Under the left front of a mower's chassis, one bracket carries a caster and a rubber post that supports the shell. Datum: ground under the rear axle, x forward, y left, z up. It bolts up against three chassis bosses at z 112, at (290, 114), (342, 101) and (366, 95), with 4.2 mm tapping screws from below. The post stands at (316, 129, 127) on a hexagon 17 mm across flats and 2 mm high, held by an M5 screw from below. The caster's 10 mm stem turns at (390, 108) in two flanged bushes, 12 mm outside, whose flanges bear at z 118 and 150. A stone edge can push the caster's axle, at z 42, backward with 390 N. It gets wet and dirty; 20,000 a year.

The stone edge rules this piece. With 390 N acting 76 mm below the tube's lower end and bushes that bear over a height of 32 mm, the upper one pushes on its tube with about 930 N. The tube is about 18 mm outside at its root and 12 mm inside, and alone would see some 60 MPa there, too much for repeated knocks on damp nylon. A 3 mm web therefore rises from near the rearmost screw to within 2 mm of the tube's top.

PA6-GF30 is stiff and tough, and injection moulding gives plate, tube, web and post seat in one shot. The plate is 3 mm thick, with 1.8 mm ribs underneath that join the screws, post and tube.

One reamed 12 mm bore takes both bushes, so they line up, and a funnel at each end starts them. The post's tower is hollow to keep the wall even, and its hexagonal recess stops the post from turning.

The part in build123d (millimetres):

```python
"""Front left bracket."""

import math
from build123d import *

CASTER_X = 390
CASTER_Y = 108
FLOAT, BUMP = 5, 10  # the shell's travel sideways and forward; and backward, in a collision
DRAFT = math.tan(math.radians(1))
POSTS = {"front": (316, 129, 127), "rear": (-97, 134, 150)}  # x, y and seat of the shell's left posts
POST_D = 20
POST_L = 50
POST_HEX = 17
HEX_H = 2
CUP_GAP = 9
POST_CUP_D = POST_D + 2 * FLOAT + 9.6
BRACKET_Z, BRACKET_SCREWS = 112, {"front": [(290, 114), (342, 101), (366, 95)], "rear": [(-66, 112), (-104, 101)]}
BRACKETS = {"front": [(281, 111), (380, 86), (400, 100), (398, 122), (326, 141), (304, 138)], "rear": [(-56, 109), (-62, 122), (-86, 148), (-112, 142), (-113, 93)]}
STEM_SEAT = 118
STEM_TUBE = 32
WEB_T, WEB_TOP, WEB_LAND, WEB_FROM = 3, STEM_SEAT + STEM_TUBE - 2, 10, 4  # the front brackets' web: wall, top, level length there, and start ahead of the rearmost screw
BUSH_SEAT = 12


def rod(p, q, d, d_end=None):
    """A cylinder or cone from p to q."""
    p, q = Vector(p), Vector(q)
    plane = Plane(p, z_dir=q - p)
    return Solid.make_cone(d / 2, d_end / 2, (q - p).length, plane) if d_end not in (None, d) else Solid.make_cylinder(d / 2, (q - p).length, plane)


def boss(x, y, root, tip, d, draft=DRAFT):
    """An upright boss or core pin, d across at its tip."""
    return rod((x, y, root), (x, y, tip), d + 2 * draft * abs(tip - root), d)


def bore(x, y, z0, z1, d):
    return rod((x, y, z0), (x, y, z1), d)


def grown(points, by):
    """A polygon with all its sides moved outward."""
    p = [Vector(*q) for q in points]
    way = math.copysign(1, sum(a.cross(b).Z for a, b in zip(p, p[1:] + p[:1])))
    n = [Vector((b - a).Y, -(b - a).X).normalized() * way for a, b in zip(p, p[1:] + p[:1])]
    return [tuple(q + (u + v) * (by / (1 + u.dot(v))))[:2] for q, u, v in zip(p, n[-1:] + n, n)]


def contour(points, z=0.0, radius=0.0):
    wire = Wire.make_polygon([(x, y, z) for x, y in points])
    return Face(wire).fillet_2d(radius, wire.vertices()).outer_wire() if radius else wire


def prism(points, root, tip, by=0.0, radius=0.0, draft=DRAFT):
    """A polygon, grown by so much at its tip, with draft toward its root."""
    more = draft * abs(tip - root)
    return Solid.make_loft([contour(grown(points, by + more), root, radius and radius + more), contour(grown(points, by), tip, radius)], True)


def rectangle(x0, x1, half):
    return [(x0, -half), (x1, -half), (x1, half), (x0, half)]


def rib(p, q, root, tip, t=1.6):
    a, b = Vector(*p[:2]), Vector(*q[:2])
    n = Vector(-(b - a).Y, (b - a).X).normalized() * (t / 2)
    return prism([tuple(v)[:2] for v in (a + n, b + n, b - n, a - n)], root, tip, draft=0.6 * DRAFT)


def gusset(p, q, root, tip, land=2.3, t=1.6):
    """A rib from p to q at its root, of which only a land at q reaches its tip."""
    a, b = Vector(*p), Vector(*q)
    u = (b - a).normalized()
    n, thin = Vector(-u.Y, u.X), t - 1.2 * DRAFT * abs(tip - root)
    ends = [contour([tuple(v)[:2] for v in (c + n * w / 2, b + n * w / 2, b - n * w / 2, c - n * w / 2)], z) for c, w, z in ((a, t, root), (b - u * land, thin, tip))]
    return Solid.make_loft(ends, True)


def oval(x, y, root, tip, d, long, draft=DRAFT):
    """An upright boss or core, d across at its tip, and drawn out by long toward -x."""
    return prism([(u, y + v) for u, v in rectangle(x - long - d / 2, x + d / 2, d / 2)], root, tip, radius=d / 2 - 0.3, draft=draft)


def funnel(x, y, mouth, end, d):
    """The lead-in of an upright hole that is d across."""
    way = math.copysign(0.5, end - mouth)
    return rod((x, y, mouth - way), (x, y, end + way), d + 1.2 * (abs(end - mouth) + 0.5), d - 0.6)


def polar(r, angles):
    return [(r * math.cos(math.radians(a)), r * math.sin(math.radians(a))) for a in angles]


def join(*shapes):
    """Adds features to the part that is being built."""
    add(list(shapes), clean=False)


def cut(*shapes):
    """Takes features out of the part that is being built."""
    add(list(shapes), mode=Mode.SUBTRACT, clean=False)


def creases(shape, way, least):
    """The edges at which a shape's skin turns by more than least degrees, outward (way 1) or inward (way -1), each with its two faces."""
    sides = {}
    for face in shape.faces():
        for edge in face.edges():
            sides.setdefault(edge, []).append(face)
    pairs = [(edge, *faces) for edge, faces in sides.items() if len(faces) == 2]
    return [(edge, a, b) for edge, a, b in pairs for u, v in [(a.normal_at(edge @ 0.5), b.normal_at(edge @ 0.5))]
            if u.get_angle(v) > least and way * u.cross(v).dot(edge % 0.5) > 0]


def rounded(shape, radius, way=1, low=-math.inf, high=math.inf, least=35, which=all):
    """A shape with a radius on its edges (way 1) or in its inside corners (way -1): those of which all, or any part, lies between two heights."""
    solid = shape.solid()
    return solid.fillet(radius, [edge for edge, *_ in creases(solid, way, least) if which(low <= (edge @ t).Z <= high for t in (0, 0.5, 1))])


def hexagon(flats):
    return polar(flats / math.sqrt(3), range(0, 360, 60))


def hex_key(root, way, d):
    """A ring that holds a post's hexagon against turning, with a lead-in."""
    return boss(0, 0, root - way, root + way * (HEX_H - 0.2), d).cut(prism(hexagon(POST_HEX + 0.2), root + way * HEX_H, root, draft=0.15))


def stem_funnels(side):
    return [funnel(CASTER_X, side * CASTER_Y, z, z + way * 0.6, BUSH_SEAT) for z, way in ((STEM_SEAT, 1), (STEM_SEAT + STEM_TUBE, -1))]


end = "front"

x, y, seat = POSTS[end]
plate, low, top, screws = BRACKET_Z - 3, BRACKET_Z - 10, seat + POST_L - CUP_GAP, BRACKET_SCREWS[end]
caster = (CASTER_X, CASTER_Y)
d, long = (25, 0) if end == "front" else (POST_CUP_D, BUMP - FLOAT)
lines = [((x, y), s) for s in screws] + list(zip(screws, screws[1:]))
if end == "front":
    lines += [((x + 4, y + 7), (CASTER_X, CASTER_Y + 9)), (screws[2], caster), (screws[1], (356, 126))]
    towers = [rod((x, y, plate), (x, y, seat), d, d - 0.8), rod((*caster, plate), (*caster, STEM_SEAT + 3), 28, 27.4), boss(*caster, STEM_SEAT + 2, STEM_SEAT + STEM_TUBE, 17)]
    # A web on the plate ties the caster's tube to the rearmost screw
    towers.append(gusset((screws[0][0] + WEB_FROM, screws[0][1]), caster, BRACKET_Z - 1, WEB_TOP, WEB_LAND, WEB_T))
else:
    towers = [oval(x, y, plate, top, d - 1.1 * DRAFT * (top - plate), long, 0.55 * DRAFT)]
with BuildPart() as arm:
    join(rounded(prism(BRACKETS[end], plate, BRACKET_Z, radius=5).fuse(*towers), 1.2, -1, BRACKET_Z - 0.1))
    join(*(rib(a, b, plate + 1, low + 0.5, 1.8) for a, b in lines))
    join(*(boss(*s, plate, low + 0.2, 12) for s in screws))
    if end == "front":
        join(boss(x, y, plate, low, d - 0.24), boss(*caster, plate, low, 27.76))
        cut(*(rounded(s, 1.5, low=plate) for s in (boss(x, y, low - 1, seat - 3, d - 6.6, 0.6 * DRAFT), boss(*caster, low - 1, STEM_SEAT, 22))))
        # One reamed 12 H7 bore takes both flanged bushes 10 x 12 x 15, pressed in
        cut(bore(*caster, STEM_SEAT - 1, STEM_SEAT + STEM_TUBE + 1, BUSH_SEAT), *stem_funnels(1))
    else:  # the rear bracket, not built here: a cup round its post limits the shell's float
        join(oval(x, y, plate, low, d - 2 * DRAFT * (plate - low), long))
        cut(rounded(oval(x, y, top + 1, seat, POST_D + 3.1 + 2 * FLOAT, long, 0.55 * DRAFT), 1.5, high=top), bore(x - 15, y, seat - 4, seat + 1, 3))
        cut(rounded(oval(x, y, low - 1, seat - 3, d - 6.6, long, 0.6 * DRAFT), 1.5, low=plate))
    join(hex_key(seat, 1, POST_D + 3).translate((x, y, 0)))
    cut(bore(x, y, seat - 4, seat + 1, 5.5))
    cut(*(boss(*s, low - 1, plate, 8.8) for s in screws), *(bore(*s, plate - 1, BRACKET_Z + 1, 4.6) for s in screws))

result = arm.part
```
